Where two 20 mm tubes of a camera gimbal meet at a right angle, with their axes crossing, this part joins them. The first tube runs through and must slide and turn for adjustment before it is locked. The second is fixed for good, and its end lies 14 mm from the first tube's axis. Measured from the crossing, the first tube may end only 14 mm away on one side, and a cable tie sits on the second tube at 51 mm. The worst joint carries the camera in a 3 g landing: 48 N at 163 mm, which is 7.8 N m in the plane of the tubes. Build 120 a year, for dry outdoor use.

One joint is adjustable and the other permanent, so each gets its own hold. The part is milled from 6061-T6, 25 mm thick along the first tube, which keeps it 1.5 mm inside the nearest tube end.

The through bore is 20.05 mm, a sliding fit. A 1.5 mm slit splits it between two ears, and an M3 screw 16 mm from the axis draws them together. One ear is threaded and the other clear, so no nut is needed.

The second tube is bonded into a 20.2 mm socket, 24 mm deep. That gives 0.1 mm of glue all round and about 1,500 mm² of bond. The socket's floor is 14 mm from the first axis and sets the tube's place; 4 mm of metal remains between the bores. The socket ends at 38 mm, well short of the cable tie. Lead-ins of 0.5 mm help both tubes in.

CAD program (CadQuery, mm):

```python
"""Elbow. One tube slides through along z and is pinched; the next is bonded into the socket along x, in a jig that holds the two tubes square."""

import cadquery as cq

M3 = 3
M3_CLOSE = 3.2
LEAD_IN = 0.5
SLIP = 0.05
TUBE_D = 20
GLUE = 0.1
ELBOW_W, ELBOW_L, ELBOW_FLOOR, EAR_L, EAR_W, SLIT, PINCH_R = 25, 38, 14, 21, 13, 1.5, 16

socket_block = cq.Workplane("XY").box(ELBOW_L, ELBOW_W, ELBOW_W, centered=(False, True, True))
ear = cq.Workplane("XY").box(EAR_L, EAR_W, ELBOW_W).translate((-EAR_L / 2, 0, 0))
elbow = (
    cq.Workplane("XY")
    .cylinder(ELBOW_W, ELBOW_W / 2)
    .union(socket_block)
    .union(ear)
    .edges("|Z")
    .filter(lambda e: -EAR_L + 1 < e.Center().x < -1)
    .fillet(4.5)
)

elbow = (
    elbow.cut(cq.Workplane("XY").cylinder(ELBOW_W, (TUBE_D + SLIP) / 2))
    .edges("%CIRCLE")
    .filter(lambda e: abs(e.radius() - (TUBE_D + SLIP) / 2) < 0.01)
    .chamfer(LEAD_IN)
)
elbow = elbow.cut(cq.Workplane("XY").box(2 * EAR_L, SLIT, ELBOW_W).translate((-EAR_L, 0, 0)))

socket = cq.Workplane("YZ", origin=(ELBOW_FLOOR, 0, 0)).circle(TUBE_D / 2 + GLUE).extrude(ELBOW_L)
elbow = elbow.cut(socket).faces(">X").edges("%CIRCLE").chamfer(LEAD_IN)

pinch = cq.Workplane("XZ", origin=(-PINCH_R, 0, 0))
elbow = elbow.cut(pinch.circle(M3 / 2).extrude(EAR_W))
elbow = elbow.cut(pinch.circle(M3_CLOSE / 2).extrude(-EAR_W))

result = elbow
```
